- A 20 kg pipe crawler is lifted by a handle on a folded sheet cover. This part backs the cover's roof from inside, so that the handle does not tear or dent it.
- Roof: stainless, 2 mm thick, 165 mm long, 70 mm wide across its outer corners, with 2 mm inside bend radii.
- Handle: two feet at 148 mm centres along the roof's middle line, each with an M4 screw from above.
- Datum: the handle's centre. The roof reaches 80 mm ahead of it and 85 mm behind. A motor mount, ±35 mm wide, lies 4 mm under the roof, from 9 to 15 mm ahead of the datum.
- Nobody can hold a nut inside once the cover is on.
- Load: 200 N of lift, doubled for a jerk.
- Three are made each year.

The pull of two M4 screws, 200 N each in a jerk, has to spread over the roof instead of acting on two spots of 2 mm sheet. A flat plate 165 × 62 mm does that. It is as long as the roof but lies 1 mm further ahead, and stands out by that much at the front: so the front nut's middle is 7 mm from the plate's edge instead of 6. It stays 4 mm inside each upper corner, clear of the bend.

The room is 4 mm over the motor mount, so the plate is 3 mm thick.

The screws need threads that stay put, so two M4 self-clinching nuts are pressed in from below, in 5.4 mm holes 148 mm apart. The lift pulls them into the plate. Aluminium 6061 is soft enough to flow into their grooves; stainless sheet would resist ordinary clinch nuts.

The outline is laser-cut and the nuts' holes are drilled to size.

The part in build123d (millimetres):

```python
"""Handle plate. Spreads the handle's load under the cover's roof, and takes two M4 self-clinching nuts.

x runs aft, and z up from the floor; the handle's centre stands at x = 97, y = 0, on the roof's top at z = 107.
"""

from build123d import *

UP = (0, 0, 1)
SIDES = (-1, 1)  # ahead, aft
COVER_X = (17, 182)
COVER_TOP = 107
COVER_TOP_HALF = 35
COVER_T = 2  # it carries the handle
HANDLE_X = 97
HANDLE_PITCH = 148
HANDLE_PLATE_Z = (COVER_TOP - COVER_T - 3, COVER_TOP - COVER_T)
HANDLE_SCREWS = [(HANDLE_X + s * HANDLE_PITCH / 2, 0) for s in SIDES]


def level(z):
    return Plane.XY.offset(z)


def at(point, way):
    """A place whose z axis points along way."""
    way = Vector(way)
    return Plane(point, x_dir=(0, 1, 0) if abs(way.X) > 0.5 else (1, 0, 0), z_dir=way).location


def on_z(z, points):
    return [(x, y, z) for x, y in points]


def oblong(u, v, radius=0, mode=Mode.ADD):
    """A rectangle between two values of each of a sketch's axes."""
    u, v = [w if isinstance(w, tuple) else (-w, w) for w in (u, v)]
    with Locations((sum(u) / 2, sum(v) / 2)):
        size = abs(u[1] - u[0]), abs(v[1] - v[0])
        RectangleRounded(*size, radius, mode=mode) if radius else Rectangle(*size, mode=mode)


def rod(points, way, d, length, mode=Mode.ADD):
    with Locations(*[at(p, way) for p in points]):
        Cylinder(d / 2, length, align=(Align.CENTER, Align.CENTER, Align.MIN), mode=mode)


def taper(points, way, d0, d1, length, mode=Mode.SUBTRACT):
    with Locations(*[at(p, way) for p in points]):
        Cone(d0 / 2, d1 / 2, length, align=(Align.CENTER, Align.CENTER, Align.MIN), mode=mode)


def drill(points, way, d, depth, blind=False):
    rod(points, way, d, depth, Mode.SUBTRACT)
    if blind:
        taper([Vector(p) + Vector(way) * depth for p in points], way, d, 0, 0.3 * d)


with BuildPart() as plate:
    with BuildSketch(level(HANDLE_PLATE_Z[0])):
        oblong((COVER_X[0] - 1, COVER_X[1] - 1), COVER_TOP_HALF - 4, 3)
    extrude(amount=HANDLE_PLATE_Z[1] - HANDLE_PLATE_Z[0])
    drill(on_z(HANDLE_PLATE_Z[0], HANDLE_SCREWS), UP, 5.4, HANDLE_PLATE_Z[1] - HANDLE_PLATE_Z[0])

result = plate.part
```
